On a moving gantry this part holds a linear motor's coil head, passes on its thrust of 735 N and sheds an estimated 60 W into clean-room air at 20 to 24 °C. With x along the travel, y outward and z up from the middle of its inner lower edge, it stands on three insulating pads of 20 x 38 mm at x 0 and ±214, y 1 to 39, over M5 threads at y 8 and 32; the coil head, 500 mm long, bears against it at y 51 from z 2 to 24 with ten M4 screws at a pitch of 38 mm, z 16, and with its clamp strip fills the space out to y 86 below z 24. Users may later connect water at 1 l/min through M6 fittings, and we need 50 a year.

Heat has to leave the coil head over a large face and reach the air without much added mass. Aluminium 6061 conducts well and is light. The sink is milled, its fins are cut with a slitting saw, and it is anodised.

A body 51 mm wide and 24 mm high offers the head a flat seat along its whole length. Above it a deck runs on over the head to y 86.2, which gives room for 12 fins instead of the seven that the body alone would hold. The fins are 2.6 mm thick, 16 mm high and 5 mm apart. Their flanks measure about 0.18 m². At 10 W/m²K they run 60 / (10 x 0.18) = 33 K above the air, still to be tested.

The M5 heads are sunk below the fins' roots, and the fins are cut away round the end screws. Two 5 mm bores run through the body for water. At 1 l/min it would warm by only 60 / 70 = 0.9 K.

The model, in CadQuery:

```python
"""Heat sink."""

import cadquery as cq


def row(count, pitch, middle=0):
    return [middle + (k - (count - 1) / 2) * pitch for k in range(count)]


PITCH = {3: 0.5, 4: 0.7, 5: 0.8, 6: 1, 8: 1.25, 10: 1.5, 12: 1.75, 16: 2, 20: 1.5, 24: 1.5, 25: 1.5}
CLEAR = {3: 3.4, 4: 4.5, 5: 5.5, 6: 6.6, 8: 9, 10: 11, 12: 13.5, 16: 17.5}
COUNTERBORE = {3: 6, 4: 8, 5: 10, 6: 11, 8: 15, 10: 18}
SUNK = {3: 3.2, 4: 4.5, 5: 5}  # depth of a counterbore
FOOT_T = 20
LEVELLER_H = 43
LEG_H = 505
LEG_Z = FOOT_T + LEVELLER_H
PLATE_T = 20
STAND_TOP_Z = LEG_Z + LEG_H
BASE_Z = STAND_TOP_Z + PLATE_T
DECK_Z, DECK_GAP = BASE_Z + PLATE_T, 126
CARRIER_Z = DECK_Z + DECK_GAP
GRANITE_Z = CARRIER_Z + PLATE_T
GRANITE_H = 170
GRANITE_TOP = GRANITE_Z + GRANITE_H
BEAM_Y = 361
BEAM_STEP = 46
BEAM_H = 104
UPRIGHT_W = 31
BLOCK_H = 24
X_RAIL_Z = GRANITE_TOP + BEAM_H
X_TRACK_Y, X_TRACK_Z = BEAM_Y + UPRIGHT_W, GRANITE_TOP + BEAM_STEP
X_MOTOR = dict(width=38, height=100, head=(500, 22, 22), lift=3, bolts=row(10, 38))
BOLT_Z = 14
X_MOTOR_Y = X_TRACK_Y + X_MOTOR["width"] / 2
X_HEAD_Z = X_TRACK_Z + X_MOTOR["height"] + X_MOTOR["lift"]
SADDLE_Z = X_RAIL_Z + BLOCK_H
SADDLE_T = 14
BARRIER_T = 5
SINK_Y, SINK_Z, SINK_L, SINK_BODY, SINK_DECK, SINK_H = 349, SADDLE_Z + SADDLE_T + BARRIER_T, 504, 24, 28, 44
FINS, FIN_T, FIN_PITCH, SINK_PAD = 12, 2.6, 7.6, (48, 35)
SINK_PADS, SINK_SCREW_Y, WATER_Y, WATER_Z, WATER_D, PORT_L = row(3, 214), (8, 32), (17, 43), 8, 5, 8
SINK_CLIP_Z = 19  # M3 in each end, for a clip on the cooling tubes


def tapped(body, plane, points, m, depth):
    """Blind threads, drilled three pitches deeper."""
    return (
        body.copyWorkplane(cq.Workplane(plane))
        .pushPoints(points)
        .hole(m, depth)
        .pushPoints(points)
        .hole(m - PITCH[m], depth + 3 * PITCH[m])
    )


width, seat, half = (FINS - 1) * FIN_PITCH + FIN_T, X_MOTOR_Y - X_MOTOR["head"][1] / 2 - SINK_Y, SINK_L / 2

body = (
    cq.Workplane("YZ")
    .polyline([(0, 0), (seat, 0), (seat, SINK_BODY), (width, SINK_BODY), (width, SINK_H), (0, SINK_H)])
    .close()
    .extrude(half, both=True)
)

deck = cq.Workplane("XY", origin=(0, 0, SINK_DECK))
gaps = (
    deck.pushPoints([(0, y) for y in row(FINS - 1, FIN_PITCH, width / 2)])
    .rect(SINK_L, FIN_PITCH - FIN_T)
    .extrude(SINK_H - SINK_DECK)
)
pads = (
    deck.pushPoints([(x, FIN_T + SINK_PAD[1] / 2) for x in SINK_PADS[::2]])
    .rect(*SINK_PAD)
    .extrude(SINK_H - SINK_DECK)
)
body = body.cut(gaps).cut(pads)

body = (
    body.copyWorkplane(cq.Workplane("XY", origin=(0, 0, SINK_H)))
    .pushPoints([(x, y) for x in SINK_PADS for y in SINK_SCREW_Y])
    .cboreHole(CLEAR[5], COUNTERBORE[5], SINK_H - SINK_DECK + SUNK[5])
)

# local x is up, local y is along the sink
seat_plane = cq.Plane(origin=(0, seat, 0), xDir=(0, 0, 1), normal=(0, 1, 0))
body = tapped(body, seat_plane, [(X_HEAD_Z + BOLT_Z - SINK_Z, x) for x in X_MOTOR["bolts"]], 4, 10.5)

body = (
    body.copyWorkplane(cq.Workplane("YZ", origin=(half, 0, 0)))
    .pushPoints([(y, WATER_Z) for y in WATER_Y])
    .hole(WATER_D)
)
for s in (-1, 1):
    # local y points down on the left end
    end = cq.Plane(origin=(s * half, 0, 0), xDir=(0, 1, 0), normal=(s, 0, 0))
    body = (
        body.copyWorkplane(cq.Workplane(end))
        .pushPoints([(y, s * WATER_Z) for y in WATER_Y])
        .hole(6, PORT_L)
    )
    body = tapped(body, end, [(WATER_Y[0], s * SINK_CLIP_Z)], 3, 6)

result = body
```
